Half of a clamp that joins a toothed belt to a moving carriage. The other half has tooth gaps and is fixed to the carriage.

Datum: the toothed half's clamping face, y away from it; z up from the carriage's underside; x along the belt; mm.

1. The belt is 15 wide, from z -17.75 to -2.75, and its back is 1.25 thick beyond the datum face.
2. The toothed half's face is 20 or more wide up to z 7.5, with M4 threads at x ±6.5, z 0.5.
3. Press the belt evenly enough that its teeth cannot climb out at 200 N.
4. Room: x ±12.5, y up to 10.3, z -19 to 8. Screws go in along y, and their heads must stay inside this space.
5. Dealers will undo it to change a belt.
6. Need: 600 a year.

Both screws have to sit above the belt, so a flat jaw would tilt and pinch only the belt's upper edge. I leave a heel 3 mm high along the top, which rests on the toothed half. The screws pull between heel and belt, and the jaw stays square.

Below the heel the face is cut back 1.10 mm. The belt's back is 1.25 mm, so closing the jaw squeezes it by 0.15 mm however hard the screws are tightened. The teeth carry the 200 N; this jaw only keeps them in their gaps.

The piece is milled from 6061 bar, 24 × 9 × 25.5 mm, which fits the room on every side. Counterbores 4.4 mm deep hold the M4 heads inside the 9 mm thickness. The screw holes clear the belt's edge by 1 mm. It is tumbled to take off burrs that could cut the belt, then anodised.

CAD program (CadQuery, mm):

```python
"""Plain jaw. Two screws draw it onto the belt's back; its heel rests on the toothed jaw and keeps it square."""

import cadquery as cq

CLEAR = {2: 2.4, 3: 3.4, 4: 4.5, 5: 5.5, 6: 6.6, 8: 9}
COUNTERBORE, M4_SUNK = {3: 6, 4: 8, 5: 10, 6: 11}, 4.4
BELT_BACK = 1.25
JAW_H = 18
GRIP_L, GRIP_W, GRIP_TOP, GRIP_HEEL, BELT_SQUEEZE = 24, 9, 7.5, 3, 0.15
GRIP_SCREWS = [(0.5, -6.5), (0.5, 6.5)]  # z, x

belt_face = BELT_BACK - BELT_SQUEEZE

jaw = (
    cq.Workplane("YZ")
    .polyline(
        [
            (belt_face, -JAW_H),
            (GRIP_W, -JAW_H),
            (GRIP_W, GRIP_TOP),
            (0, GRIP_TOP),
            (0, GRIP_TOP - GRIP_HEEL),
            (belt_face, GRIP_TOP - GRIP_HEEL),
        ]
    )
    .close()
    .extrude(GRIP_L / 2, both=True)
    .copyWorkplane(cq.Workplane("ZX", origin=(0, GRIP_W, 0)))
    .pushPoints(GRIP_SCREWS)
    .cboreHole(CLEAR[4], COUNTERBORE[4], M4_SUNK)
)

result = jaw
```
